One piece at the tail of a small drone has to hold three things: the video antenna, two aerial tubes and a buzzer board.

Datum: the top of the soft piece below, midway between the rear posts, y aft. The posts are 5 mm across at x = ±7. A plate closes the space at z = 23.

- Video antenna: SMA bulkhead connector for a 6.5 mm hole, 8 mm across its flats, pointing aft and somewhat up. It must go in with the holder on its posts.
- Tubes: 3 mm outside, pushed in by hand, leaning aft and spread as far as the ducts allow. The duct lips are circles of 44.7 mm radius about (±56.8, -4.7), with their tops at z = 21.6. A 1.13 mm coax enters each tube from below.
- Buzzer board: upright, facing aft, two M2 screws 14.8 mm apart.

Antennas get knocked and must not snap off. Yearly need: 500.

Knocked antennas need a mount that yields, and tubes and posts can be held by stretch, so this is moulded TPU.

Two sleeves with 4.8 mm bores fill the full 23 mm, so the plate above keeps the holder down. A hood between them slopes 20 degrees and carries the SMA connector in a 2.5 mm wall. An 8 mm pocket holds its flats. The sleeves are open there, and the connector goes in from the front between the posts, which are 9 mm apart.

The tube sockets rise at 46 degrees and splay 27.5 degrees outward. The tubes then pass the duct lips by about 1 mm, so there is little more spread to gain. Each socket is 8.5 mm deep with a 2.7 mm bore. Below it, a 2.2 mm hole turns forward round the sleeve for the coax.

Two pads take the buzzer board's screws in 1.6 mm pilot holes. One slide forms the connector's pocket; the slanted and cross holes are drilled in jigs.

CAD program (CadQuery, mm):

```python
"""Antenna holder. Stands on the tail fork, z = 0, with its origin between the rear posts."""

from math import cos, radians, sin, sqrt, tan
import cadquery as cq

POST_H = 30
POST_D = 5
REAR_X = 7
GRIP, LEAD_IN = 0.3, 0.3  # a soft piece is stretched or squeezed by GRIP where it holds
DEEP_DRAFT = 1
BORE_DRAFT = 0.5
SLEEVE_D = 8.2
EASY_BORE = POST_D - 0.2
BOSS_PILOT = 1.6
COLLAR_H = 7
HOLDER_H = POST_H - COLLAR_H
HOLDER_FRONT, HOLDER_BACK = 2, 5.3
HOOD_W, HOOD_LOW, HOOD_TOP_Y, HOOD_SLOPE, HOOD_BLEND = 13.4, 8, 4.5, 20, 1.5
SMA_D, SMA_Z = 6.5, 16.3  # SMA bulkhead, 1/4-36
SMA_POCKET, SMA_PANEL = (8, 9.6), 2.5  # the pocket that holds the flats of its hexagon, and the wall under its nut
SMA_WAY_Y, SMA_WAY_Z, SMA_WAY = 2.4, 14.8, (11.6, 11, 0.6)  # the sleeves are open here: it goes in between the bare posts
LAMP_HOLE_X, LAMP_HOLE_Z = 7.4, 4.5  # M2 screws of the buzzer and lamp board
LAMP_PAD_W, LAMP_PAD_L, LAMP_PAD_H, LAMP_HOLE_DEPTH = 4.4, 2.5, 10.4, 4
SOCKET_MOUTH, SOCKET_D, SOCKET_L = (11.6, 10.6, 15.7), 6.2, 11.5
SOCKET_DEPTH = 8.5
WIRE_HOLE, WIRE_KNEE, WIRE_TURN = 2.2, 0.8, 60  # under the tube's seat the aerial bends easily forward, round the sleeve
TUBE_SPLAY, TUBE_RISE = 27.5, 46
TUBE_D = 3
SOCKET_BORE = TUBE_D - GRIP


def tube_axis(side):
    """A tube's axis in the holder, from its seat outward."""
    splay, rise = radians(TUBE_SPLAY), radians(TUBE_RISE)
    way = cq.Vector(side * sin(splay) * cos(rise), cos(splay) * cos(rise), sin(rise))
    mouth = cq.Vector(side * SOCKET_MOUTH[0], *SOCKET_MOUTH[1:])
    return cq.Plane(mouth - way * SOCKET_DEPTH, xDir=(cos(splay), -side * sin(splay), 0), normal=way)


def wire_way(side):
    """The axis of the aerial's hole, from its knee outward."""
    tube, turn = tube_axis(side), radians(WIRE_TURN)
    knee = tube.toWorldCoords((0, 0, -WIRE_KNEE))
    return cq.Plane(knee, xDir=tube.yDir, normal=tube.xDir * (side * sin(turn)) - tube.zDir * cos(turn))


def hood_face():
    """The holder's sloping face, at the video antenna's connector."""
    slope = radians(HOOD_SLOPE)
    return cq.Plane((0, HOOD_TOP_Y + (HOLDER_H - SMA_Z) * tan(slope), SMA_Z), xDir=(1, 0, 0), normal=(0, cos(slope), sin(slope)))


def ease(length, draft):
    return length * tan(radians(draft))


def sleeve_bore(d, length, waist):
    """The room for a post: d across at the height waist, and wider toward both mouths, which have a lead-in."""
    def wall(z, more=0):
        return (d / 2 + ease(abs(z - waist), BORE_DRAFT) + more, z)

    return (
        cq.Workplane("XZ")
        .polyline([
            (0, 0), wall(0, LEAD_IN), wall(LEAD_IN), wall(waist),
            wall(length - LEAD_IN), wall(length, LEAD_IN), (0, length),
        ])
        .close()
        .revolve(360, (0, 0), (0, 1))
    )


def connector_room():
    """The pocket for the video connector's hexagon, and its way in from the front."""
    width, height = SMA_POCKET
    low, high = [hood_face().toWorldCoords((0, end * height / 2, -SMA_PANEL)) for end in (1, -1)]
    lower_y = SMA_WAY_Y - 0.2
    pocket = (
        cq.Workplane("YZ")
        .polyline([(low.y, low.z), (high.y, high.z), (lower_y, high.z), (lower_y, low.z - ease(low.y - lower_y, HOOD_SLOPE))])
        .close()
        .extrude(width / 2, both=True)
    )
    way = (
        cq.Workplane("XZ", origin=(0, SMA_WAY_Y, SMA_WAY_Z))
        .placeSketch(cq.Sketch().rect(*SMA_WAY[:2]).vertices().fillet(SMA_WAY[2]))
        .extrude(SLEEVE_D, taper=-DEEP_DRAFT)
    )
    return pocket.union(way)


def lamp_seat():
    """The wall below the hood, with the lower ends of the sleeves."""
    r, corner = SLEEVE_D / 2, 1.2
    width, diagonal = REAR_X + r, r / sqrt(2)
    waist = cq.Workplane("XY", origin=(0, 0, HOOD_LOW))
    end = (
        waist.moveTo(width, 0)
        .threePointArc((REAR_X, -r), (REAR_X - diagonal, diagonal))
        .lineTo(REAR_X - 2 * diagonal + HOLDER_BACK, HOLDER_BACK)
        .lineTo(width - corner, HOLDER_BACK)
        .tangentArcPoint((width, HOLDER_BACK - corner), relative=False)
        .close()
        .extrude(-HOOD_LOW, taper=DEEP_DRAFT)
    )
    middle = (
        waist.center(0, (HOLDER_FRONT + HOLDER_BACK) / 2)
        .rect(2 * REAR_X, HOLDER_BACK - HOLDER_FRONT)
        .extrude(-HOOD_LOW, taper=DEEP_DRAFT)
    )
    return middle.union(end).union(end.mirror("YZ"))


def holder_blank():
    """The antenna holder before its slanted holes are drilled."""
    hood = (
        cq.Workplane("XY", origin=(0, HOLDER_FRONT + HOOD_W / 2, HOOD_LOW))
        .rect(HOOD_W, HOOD_W)
        .extrude(HOLDER_H - HOOD_LOW, taper=DEEP_DRAFT)
        .cut(cq.Workplane(hood_face()).rect(60, 60).extrude(30))
        # the two long edges of the sloping face
        .edges(cq.selectors.BoxSelector((-HOOD_W, 6.5, 14), (HOOD_W, 8, 17)))
        .fillet(HOOD_BLEND)
    )
    sleeves = (
        cq.Workplane("XY", origin=(0, 0, HOOD_LOW))
        .pushPoints([(-REAR_X, 0), (REAR_X, 0)])
        .circle(SLEEVE_D / 2)
        .extrude(HOLDER_H - HOOD_LOW, taper=DEEP_DRAFT)
    )
    pads = (
        cq.Workplane("XY", origin=(0, 0, LAMP_PAD_H))
        .placeSketch(
            cq.Sketch()
            .push([(-LAMP_HOLE_X, HOLDER_BACK), (LAMP_HOLE_X, HOLDER_BACK)])
            .rect(LAMP_PAD_W, 2 * LAMP_PAD_L)
            .reset()
            .vertices()
            .fillet(0.6)
        )
        .extrude(-LAMP_PAD_H, taper=DEEP_DRAFT)
    )
    holder = hood.union(sleeves).union(lamp_seat()).union(pads)
    for side in (-1, 1):
        socket = (
            cq.Workplane(tube_axis(side))
            .workplane(offset=SOCKET_DEPTH)
            .circle(SOCKET_D / 2)
            .extrude(-SOCKET_L)
        )
        holder = holder.union(socket)
    holder = holder.cut(connector_room())
    bore = sleeve_bore(EASY_BORE, HOLDER_H, HOOD_LOW)
    for x in (-REAR_X, REAR_X):
        holder = holder.cut(bore.translate((x, 0, 0)))
    return holder


# a tube's hole with its lead-in, and the aerial's hole under the seat down to the knee
tube_hole = (
    cq.Workplane("XZ")
    .polyline([
        (0, -WIRE_KNEE - 0.3 * WIRE_HOLE),
        (WIRE_HOLE / 2, -WIRE_KNEE),
        (WIRE_HOLE / 2, 0),
        (SOCKET_BORE / 2, 0),
        (SOCKET_BORE / 2, SOCKET_DEPTH - LEAD_IN),
        (SOCKET_BORE / 2 + LEAD_IN, SOCKET_DEPTH),
        (0, SOCKET_DEPTH),
    ])
    .close()
    .revolve(360, (0, 0), (0, 1))
)

holder = holder_blank()
for side in (-1, 1):
    holder = holder.cut(cq.Workplane(obj=tube_hole.val().moved(cq.Location(tube_axis(side)))))
    holder = holder.cut(cq.Workplane(wire_way(side)).circle(WIRE_HOLE / 2).extrude(SLEEVE_D))
holder = holder.cut(cq.Workplane(hood_face()).circle(SMA_D / 2).extrude(-SMA_PANEL))
holder = holder.cut(
    cq.Workplane("XZ", origin=(0, HOLDER_BACK + LAMP_PAD_L, LAMP_HOLE_Z))
    .pushPoints([(-LAMP_HOLE_X, 0), (LAMP_HOLE_X, 0)])
    .circle(BOSS_PILOT / 2)
    .extrude(LAMP_HOLE_DEPTH)
)

result = holder
```
